Six of these hold two 3 mm plates of a drone's body exactly 48 mm apart. At each place both plates have a 3.4 mm hole on the same axis for an M3 screw. The screws reach 7 mm into the part from below and 6 to 7 mm from above. Tightening puts about 1.5 kN through it.

At four of the places the edge of a softly hung instrument tray lies 7 mm from the axis and must never be touched. The space is dry to damp, and the plates come off for service. Make 360 a year.

The length is the one size that matters: 48 mm between faces, the same on all six, or the plates bend when they are screwed down. Drawn 6061-T6 bar of 7.938 mm keeps its own surface. It is sawn, then faced, chamfered and tapped at each end in a collet.

The M3 threads are 8 mm deep with the drill going 1.5 mm deeper, so a screw that enters 7 mm never bottoms. Round the thread 42 mm² of metal remains, and 1.5 kN presses it with 35 MPa.

The radius of 4 mm leaves 3 mm to the tray. Chamfers of 0.4 mm keep burrs off the plates. Anodising protects it from damp.

The part in FreeCAD (millimetres):

```python
"""Standoff."""

import FreeCAD as App
import Part
from FreeCAD import Vector

PITCH = {3: 0.5, 4: 0.7, 5: 0.8, 6: 1.0, 12: 1.5}
BAY_H = 48
STANDOFF_D = 7.938
UP = Vector(0, 0, 1)
DOWN = Vector(0, 0, -1)


def drill(shape, holes):
    for at, along, d, depth in holes:
        bore = Part.makeCylinder(d / 2, depth, at, along)
        tip = Part.makeCylinder((d - PITCH[d]) / 2, depth + 3 * PITCH[d], at, along)
        shape = shape.cut(bore).cut(tip)
    return shape


def turned(profile):
    """The section (radius, z) of a round piece."""
    points = [Vector(r, 0, z) for r, z in profile]
    return Part.Face(Part.makePolygon(points + points[:1]))


def end_threads(length, depth=8):
    return [(Vector(0, 0, 0), UP, 3, depth), (Vector(0, 0, length), DOWN, 3, depth)]


def pillar(d, length, edge=0.4):
    return [(0, 0), (d / 2 - edge, 0), (d / 2, edge), (d / 2, length - edge), (d / 2 - edge, length), (0, length)]


part = turned(pillar(STANDOFF_D, BAY_H)).revolve(Vector(0, 0, 0), UP, 360)
result = drill(part, end_threads(BAY_H))
Part.show(result)
```
